A coil hidden under a toy bird's perch pushes on a magnet above it, and needs a former. Datum: the flat face it's glued up against, z down, mm.
- The seat round it is 17 across. A post 3.15 thick and 5 long stands in the middle, with a flat 0.98 from its centre that sets the coil's direction.
- The magnet is 2.4 above the seat's face, so each tenth of a millimetre over the wire costs force.
- There's room down to z 13.6, including terminals.
- It takes 860 turns of 0.14 enamelled wire, machine wound, 15.2 across at most.
- Two square pins, 0.8 x 5.5, press in from below. The wire's ends and two leads are soldered to them.
- 400,000 a year, two per toy.

Soldering at the pins rules out ABS, so I choose PA6, which stands short heat far better.

The wire needs 860 x 0.14² = 17 mm² laid square, more with its enamel. A 5 mm barrel in a 15.2 mm winding, 5 mm high, gives 25 mm². The cheeks are 16 mm across and only 0.8 thick, which keeps the wire near the magnet. They thin to 0.7 at the rim, so the slides that form the winding room draw freely. Over its cheeks the former is 6.6 mm high.

The 3.4 mm bore has a flat that fits the post. The same flat can drive the former on the winding machine.

Below the lower cheek stand two bosses, 2 mm high, with round 1 mm holes. A 0.8 mm square pin measures 1.13 across its corners, so it bites. A slot in that cheek leads the starting wire in to the barrel, and a notch opposite lets the finish out, so the start never crosses the winding.

The part in FreeCAD (millimetres):

```python
"""Bobbin. The flat in its bore drives it on the winder and clocks it under the perch.

Drawn z up from the underside of the lower cheek; the brief's datum, the glued face, is the top at z 6.6.
"""

import math

import FreeCAD as App
import Part
from FreeCAD import Vector

DRAFT = 1
WELL_DRAFT = 0.6
BOBBIN_D = 16
BOBBIN_BARREL = 5
BOBBIN_BORE = 3.4
BOBBIN_FLAT = 1.1
CHEEK_T = 0.8
WINDING_D = 15.2
WINDING_H = 5
BOBBIN_H = WINDING_H + 2 * CHEEK_T
TERMINAL_AT = (3, 4.5)
TERMINAL_L = 5.5
TERMINAL_OUT = 3.2
TERMINAL_BOSS = 2.8
TERMINAL_BOSS_H = 2
TERMINAL_HOLE = 1
SLOT_W = 1.2


def bobbin_bore(less, z):
    r, flat = BOBBIN_BORE / 2 - less, BOBBIN_FLAT - less
    y = math.sqrt(r**2 - flat**2)
    start, end = Vector(flat, y, z), Vector(flat, -y, z)
    arc = Part.Arc(start, Vector(-r, 0, z), end)
    return Part.Wire([arc.toShape(), Part.LineSegment(end, start).toShape()])


def terminal_spots():
    """The winding's start, then its finish."""
    return [(TERMINAL_AT[0], side * TERMINAL_AT[1]) for side in (1, -1)]


barrel, rim, thin = BOBBIN_BARREL / 2, BOBBIN_D / 2, CHEEK_T - 0.1
points = [(0, 0), (rim, 0), (rim, thin), (barrel, CHEEK_T), (barrel, BOBBIN_H - CHEEK_T), (rim, BOBBIN_H - thin), (rim, BOBBIN_H), (0, BOBBIN_H), (0, 0)]
profile = Part.Face(Part.makePolygon([Vector(x, 0, z) for x, z in points]))
bobbin = profile.revolve(Vector(0, 0, 0), Vector(0, 0, 1), 360)

shrink = BOBBIN_H * math.tan(math.radians(WELL_DRAFT))
bore = Part.makeLoft([bobbin_bore(0, BOBBIN_H), bobbin_bore(shrink, 0)], True, True)
bobbin = bobbin.cut(bore)
# The bore's mouth: the edges in the top face that are shorter than the rim
mouth = [e for e in bobbin.Edges
         if all(abs(v.Z - BOBBIN_H) < 0.001 for v in e.Vertexes) and e.Length < math.pi * BOBBIN_BORE]
bobbin = bobbin.makeChamfer(0.3, mouth)

# Two bosses hold the terminal pins
boss_r = TERMINAL_BOSS / 2
boss_tip = boss_r - TERMINAL_BOSS_H * math.tan(math.radians(DRAFT))
feet = [Vector(x, y, -TERMINAL_BOSS_H) for x, y in terminal_spots()]
bobbin = bobbin.multiFuse([Part.makeCone(boss_tip, boss_r, TERMINAL_BOSS_H, foot) for foot in feet]).removeSplitter()
for foot in feet:
    bobbin = bobbin.cut(Part.makeCylinder(TERMINAL_HOLE / 2, TERMINAL_L - TERMINAL_OUT, foot))

# The start lead runs in to the barrel through a slot in the lower cheek, and the finish leaves by a notch
for turn, inner in ((0, barrel + 0.3), (180, WINDING_D / 2 - 1)):
    y = inner + SLOT_W / 2
    slot = Part.makeBox(SLOT_W, rim, CHEEK_T, Vector(-SLOT_W / 2, y, 0))
    slot = slot.fuse(Part.makeCylinder(SLOT_W / 2, CHEEK_T, Vector(0, y, 0))).removeSplitter()
    slot.rotate(Vector(0, 0, 0), Vector(0, 0, 1), turn)
    bobbin = bobbin.cut(slot)

result = bobbin.removeSplitter()
Part.show(result)
```
